Design the piece that holds a woven polyester filter disc, 23.4 mm across and 0.1 mm thick, in the mouth of a 50 mL conical tube. Take the tube's axis and rim plane as datum: the disc is concentric, its underside 17 mm below the rim, the bore 27 to 28 mm and the outside thread 31 to 33 mm. The piece must hold 8 mL above the disc, leave 300 mm² of it open, let displaced air out past a wet rim, stand on a bench with the disc clear, and let an identical piece enter its mouth by 4 mm. Fingers lift it without touching what enters the tube, and may press its grip down with 5 N; a pipette tip puts 2 N on the disc. It meets culture medium, 4 to 37 °C and 25 kGy of radiation; adhesives are barred. Make 2,000,000 a year.

With adhesive barred, I injection-mould medical polypropylene round the disc, so that the melt locks into the weave. The grade must be one stabilised against radiation, as plain polypropylene turns brittle after 25 kGy. An unbroken ring above the cloth and twelve lips below hold its edge and leave a 21 mm opening, 346 mm².

The cup is a 3° cone, 25.2 mm at the mouth and 24.1 mm at the foot, so one enters the next. Shoulders at 45° stop it after 4.7 mm. The foot reaches 2 mm below the disc.

Four ribs, 26.6 mm across at the rim, centre the cup. Two flats open the air gap to 0.7 mm in a 27 mm bore, and four 1.5 mm pads hold the flange off the rim. Air leaves through a window in the skirt.

The skirt, at least 34.2 mm inside, clears the thread and keeps gripping fingers off the cup. An upright 15.85 mm fin takes 5 N where a flat tab would bend. Main walls are drafted for a straight pull.

CAD program (FreeCAD, mm):

```python
"""Body. The origin is on the tube's axis at the cup's foot, with Z up; the tube's rim is at Z = 19 (RIM_Z)."""

import FreeCAD as App
import Part
from FreeCAD import Vector
from math import atan2, cos, pi, radians, sin, sqrt, tan

TUBE_BORE_R = 13.5  # the narrowest 50 mL conical tube
HEIGHT = 21.5
DRAFT = 0.6
EDGE_R = 0.3
ROOT_R = 0.3
FLANGE_R = 17.85
FLANGE_T = 1
SKIRT_H = 16
SKIRT_WALL = 0.6  # at the lower edge; it thickens toward the flange
SKIRT_BORE_DRAFT = 1.2
SKIRT_LEAD_H = 1
SKIRT_LEAD_W = 0.2
WINDOW_X = -14.2
WINDOW_SLANT = 5
WINDOW_R = 1.8
MOUTH_R = 12.6
MOUTH_LEAD_R = 0.5
FOOT_R = 12.05
CUP_WALL = 0.6
FOOT_WALL = 0.5  # the drip rim under the mesh
FIN_REACH = 28.4
FIN_T = 1.2
FIN_DROP = 0.15
FIN_CORNER_R = 1.2
FIN_BLEND_R = 2.5
FIN_BLEND_SUNK = 0.1
SIDES = (-90, 90)
GRIP_RIBS = 9
GRIP_PITCH = 6
GRIP_H = 13.5
GRIP_W = 1
GRIP_PROUD = 0.4
GRIP_FLANK = 15
GRIP_RUNOUT = 0.8
SPACERS = 4
SPACER_W = 1.4
SPACER_PROUD = 0.15  # at the foot
SPACER_FLANK = 55
CREST_R = 13.3  # at the tube's rim
VENT_GAP = 0.7  # from the flats to the tube's bore, wide enough to blow clear when wet
VENT_OVERRUN = 0.2
PAD_W = 0.8
PAD_H = 1.5
PAD_DRAFT = 3
STACK_DEPTH = 4.7
STACK_RIB_R = 13.2  # lower than the spacer ribs, so that it doesn't wedge in a tube
STACK_RIB_W = 0.8
STACK_RIB_SPREAD = 20
MESH_THREAD = 0.05
MESH_R = 11.7
MESH_Z = 2  # slack cloth still clears the bench
OPEN_R = 10.5
SEAT_LIP = 0.3
SEAT_RAMP = 0.4
SEAT_RELIEF = 0.05
LIPS = 12
LIP_ARC = 22
STOP_R = 11.55  # 0.04 clear of the disc before the body shrinks
STOP_T = 0.3
STOP_W = 1
STOP_H = 0.3
SLOPE = tan(radians(DRAFT))
CUP_SLOPE = (MOUTH_R + CUP_WALL - FOOT_R) / HEIGHT
SKIRT_Z = HEIGHT - SKIRT_H
SKIRT_R = FLANGE_R + SKIRT_H * SLOPE
CEILING_Z = HEIGHT - FLANGE_T
RIM_Z = CEILING_Z - PAD_H
SPACER_START = 180 / SPACERS
MESH_T = 2 * MESH_THREAD
MESH_TOP = MESH_Z + MESH_T


def profile(*points):
    """A face in the XZ plane through (x, z) points; a third number rounds that corner."""
    corners = []
    for i, (x, z, *radius) in enumerate(points):
        corner = Vector(x, 0, z)
        if not radius:
            corners.append((corner, None, corner))
            continue
        last, following = points[i - 1], points[(i + 1) % len(points)]
        before = (Vector(last[0], 0, last[1]) - corner).normalize()
        after = (Vector(following[0], 0, following[1]) - corner).normalize()
        half = before.getAngle(after) / 2
        setback = radius[0] / tan(half)
        middle = corner + (before + after).normalize() * (radius[0] / sin(half) - radius[0])
        corners.append((corner + before * setback, middle, corner + after * setback))
    edges = []
    for i, (start, middle, end) in enumerate(corners):
        edges.append(Part.LineSegment(corners[i - 1][2], start).toShape())
        if middle:
            edges.append(Part.Arc(start, middle, end).toShape())
    return Part.Face(Part.Wire(edges))


def turned(face, arc=360):
    """The face revolved about the Z axis."""
    return face.revolve(Vector(0, 0, 0), Vector(0, 0, 1), arc)


def both_ways(face, amount):
    """The face extruded by amount each way along Y."""
    return face.translated(Vector(0, -amount, 0)).extrude(Vector(0, 2 * amount, 0))


def polar(shape, angles):
    """Copies of the shape, turned about the Z axis."""
    return [shape.rotated(Vector(0, 0, 0), Vector(0, 0, 1), angle) for angle in angles]


def cup_r(z):
    """The cup's outside radius at height z."""
    return FOOT_R + z * CUP_SLOPE


def window_outline(reach):
    """What lies under the skirt's lower edge and its window, seen from the side, out to reach."""
    low_x = WINDOW_X + (CEILING_Z - SKIRT_Z) * tan(radians(WINDOW_SLANT))
    return profile((-reach, -reach), (reach, -reach), (reach, SKIRT_Z), (low_x, SKIRT_Z, WINDOW_R),
                   (WINDOW_X, CEILING_Z, WINDOW_R), (-reach, CEILING_Z))


def rib_section(r, z, width, proud, flank):
    """A rib's section at height z: width across at radius r, and as deep in the wall as it stands proud."""
    lean = proud * tan(radians(flank))
    points = [Vector(r - proud, -width / 2 - lean, z), Vector(r + proud, -width / 2 + lean, z),
              Vector(r + proud, width / 2 - lean, z), Vector(r - proud, width / 2 + lean, z)]
    return Part.makePolygon(points + points[:1])


def tapered_rib(r, z, width, proud, flank, height, draft):
    """A rib from z to z + height, which draws in by the draft on every side."""
    inset = abs(height) * tan(radians(draft))
    end = rib_section(r, z + height, width - 2 * inset / cos(radians(flank)), proud - inset, flank)
    return Part.makeLoft([rib_section(r, z, width, proud, flank), end], True, True)


def grip_rib():
    """A rib up the skirt, which runs out on a slope."""
    rib = tapered_rib(SKIRT_R, SKIRT_Z, GRIP_W, GRIP_PROUD, GRIP_FLANK, GRIP_H, DRAFT)
    top_r, top_z = SKIRT_R + GRIP_PROUD - GRIP_H * SLOPE, SKIRT_Z + GRIP_H
    depth = GRIP_PROUD + GRIP_H * SLOPE / 2
    start_r, run = top_r - depth, depth + GRIP_RUNOUT * SLOPE
    runout = profile((start_r - run, top_z + GRIP_RUNOUT), (start_r + 2 * run, top_z - 2 * GRIP_RUNOUT),
                     (start_r + 2 * run, top_z + GRIP_RUNOUT))
    return rib.cut(both_ways(runout, GRIP_W))


def spacer_rib():
    """A rib that grows up the cup, and the pad above it that rests on the tube's rim."""
    top_proud = SPACER_PROUD + (CREST_R - cup_r(RIM_Z) - SPACER_PROUD) * CEILING_Z / RIM_Z
    rib = Part.makeLoft([rib_section(cup_r(z), z, SPACER_W, proud, SPACER_FLANK)
                         for z, proud in ((0, SPACER_PROUD), (CEILING_Z, top_proud))], True, True)
    pad = tapered_rib((MOUTH_R + FLANGE_R) / 2, CEILING_Z, PAD_W, (FLANGE_R - MOUTH_R - CUP_WALL) / 2, 0,
                      -PAD_H, PAD_DRAFT)
    return rib.fuse(pad).removeSplitter()


def stack_rib():
    """A thin rib down the cup, whose 45 degree shoulder leads into a tube and seats in a second strainer."""
    rib = tapered_rib((FOOT_R + STACK_RIB_R) / 2, CEILING_Z, STACK_RIB_W, (STACK_RIB_R - FOOT_R) / 2, 0,
                      -CEILING_Z, DRAFT)
    shoulder_r = MOUTH_R + MOUTH_LEAD_R / 2
    below = profile((shoulder_r - 2 * STACK_DEPTH, -STACK_DEPTH), (shoulder_r + STACK_DEPTH, -STACK_DEPTH),
                    (shoulder_r + STACK_DEPTH, 2 * STACK_DEPTH))
    return rib.cut(both_ways(below, STACK_RIB_W))


def vent_flat():
    """What is taken off the cup where it passes the tube's rim; it runs out above and below."""
    flat_r, deepest_z = TUBE_BORE_R - VENT_GAP, RIM_Z + VENT_OVERRUN
    flat = profile((flat_r - (deepest_z - SKIRT_Z) * SLOPE, SKIRT_Z), (TUBE_BORE_R, SKIRT_Z),
                   (TUBE_BORE_R, CEILING_Z), (flat_r, deepest_z))
    return both_ways(flat, FOOT_R / 2)


def lower_lip():
    """One of the ledges under the mesh's edge."""
    lip = profile((OPEN_R, MESH_Z), (OPEN_R + SEAT_RELIEF, MESH_Z - SEAT_LIP),
                  (MESH_R, MESH_Z - SEAT_LIP - SEAT_RAMP / 2), (MESH_R, MESH_Z))
    return turned(lip, LIP_ARC)


def mesh_stops():
    """The stepped pegs that centre the mesh in the mould, behind the spacer ribs."""
    top = MESH_Z + STOP_H
    stop = profile((OPEN_R, 0), (STOP_R + STOP_T + top * SLOPE, 0), (STOP_R + STOP_T, top),
                   (STOP_R + SEAT_RELIEF, top), (STOP_R, MESH_Z), (OPEN_R, MESH_Z))
    return polar(both_ways(stop, STOP_W / 2), spacer_angles)


def fin_plan(z):
    """The section at height z of the fin, its blends and the round that they spring from."""
    inset = (z - SKIRT_Z) * SLOPE
    r, blend_r = SKIRT_R - FIN_BLEND_SUNK - inset, FIN_BLEND_R + inset
    reach, half_t = FIN_REACH - inset, FIN_T / 2 - inset
    blend_y = half_t + blend_r
    blend_x = sqrt((r + blend_r) ** 2 - blend_y ** 2)
    angle = atan2(blend_y, blend_x)
    middle = angle / 2 + 5 * pi / 4
    round_x, round_y = r * cos(angle), r * sin(angle)
    middle_x, middle_y = blend_x + blend_r * cos(middle), blend_y + blend_r * sin(middle)
    return Part.Wire([
        Part.LineSegment(Vector(reach, -half_t, z), Vector(reach, half_t, z)).toShape(),
        Part.LineSegment(Vector(reach, half_t, z), Vector(blend_x, half_t, z)).toShape(),
        Part.Arc(Vector(blend_x, half_t, z), Vector(middle_x, middle_y, z),
                 Vector(round_x, round_y, z)).toShape(),
        Part.Arc(Vector(round_x, round_y, z), Vector(-r, 0, z), Vector(round_x, -round_y, z)).toShape(),
        Part.Arc(Vector(round_x, -round_y, z), Vector(middle_x, -middle_y, z),
                 Vector(blend_x, -half_t, z)).toShape(),
        Part.LineSegment(Vector(blend_x, -half_t, z), Vector(reach, -half_t, z)).toShape(),
    ])


spacer_angles = [SPACER_START + i * 360 / SPACERS for i in range(SPACERS)]
grip, spacer, shoulder, flat = grip_rib(), spacer_rib(), stack_rib(), vent_flat()
lip, stops, window = lower_lip(), mesh_stops(), window_outline(FIN_REACH)

# Fin and its blends, with a round edge along the top
fin_top = HEIGHT - FIN_DROP
fin = Part.makeLoft([fin_plan(SKIRT_Z), fin_plan(fin_top)], True, True)
fin = fin.makeFillet(FIN_CORNER_R, [e for e in fin.Edges if e.CenterOfMass.z > fin_top - 0.01
                                    and e.CenterOfMass.x > FIN_REACH - 1])
fin = fin.makeFillet(EDGE_R, [e for e in fin.Edges if e.CenterOfMass.z > fin_top - 0.01
                              and e.CenterOfMass.x < 0])

# Skirt and flange, whose round edge runs on above the fin
skirt = profile((0, SKIRT_Z), (SKIRT_R, SKIRT_Z), (FLANGE_R, HEIGHT, EDGE_R), (0, HEIGHT))
body = turned(skirt).fuse(fin).removeSplitter()

# Grip ribs
grip_angles = [side + (i - (GRIP_RIBS - 1) / 2) * GRIP_PITCH for side in SIDES for i in range(GRIP_RIBS)]
body = body.multiFuse(polar(grip, grip_angles)).removeSplitter()

# Channel for the tube's neck, between the cup and the skirt, and the vent window
inside_r, lean = SKIRT_R - SKIRT_WALL, tan(radians(SKIRT_BORE_DRAFT))
channel = profile((0, SKIRT_Z), (inside_r + SKIRT_LEAD_W, SKIRT_Z),
                  (inside_r - SKIRT_LEAD_H * lean, SKIRT_Z + SKIRT_LEAD_H),
                  (inside_r - (CEILING_Z - SKIRT_Z) * lean, CEILING_Z, ROOT_R), (0, CEILING_Z))
body = body.cut(turned(channel)).removeSplitter()
body = body.cut(both_ways(window, FIN_REACH)).removeSplitter()

# Cup, with its vent flats, stacking ribs, spacer ribs and rim pads
cup = profile((0, 0), (FOOT_R, 0), (cup_r(CEILING_Z), CEILING_Z, ROOT_R), (TUBE_BORE_R + ROOT_R, CEILING_Z),
              (TUBE_BORE_R + ROOT_R, CEILING_Z + FLANGE_T / 2), (0, CEILING_Z + FLANGE_T / 2))
body = body.fuse(turned(cup)).removeSplitter()
body = body.cut(polar(flat, SIDES)).removeSplitter()
stack_angles = [side + spread for side in SIDES for spread in (-STACK_RIB_SPREAD, STACK_RIB_SPREAD)]
body = body.multiFuse(polar(shoulder, stack_angles)).removeSplitter()
body = body.multiFuse(polar(spacer, spacer_angles)).removeSplitter()

# Bore, with a seat that holds the mesh and drains onto it, and a drip rim below
ramp_top, drip_r = MESH_TOP + SEAT_LIP + SEAT_RAMP, FOOT_R - FOOT_WALL
bore = profile((0, 0), (drip_r, 0), (drip_r - SEAT_RELIEF, MESH_Z), (MESH_R, MESH_Z), (MESH_R, MESH_TOP),
               (OPEN_R, MESH_TOP), (OPEN_R + SEAT_RELIEF, MESH_TOP + SEAT_LIP),
               (cup_r(ramp_top) - CUP_WALL, ramp_top, ROOT_R), (MOUTH_R, HEIGHT), (0, HEIGHT))
body = body.cut(turned(bore)).removeSplitter()
body = body.makeFillet(MOUTH_LEAD_R, [e for e in body.Edges if abs(e.CenterOfMass.z - HEIGHT) < 0.001
                                      and e.Length < 2 * pi * MOUTH_R + 1])
lip_angles = [SPACER_START + (360 / LIPS - LIP_ARC) / 2 + i * 360 / LIPS for i in range(LIPS)]
body = body.multiFuse(polar(lip, lip_angles)).removeSplitter()
body = body.cut(stops).removeSplitter()

result = body
Part.show(result)
```
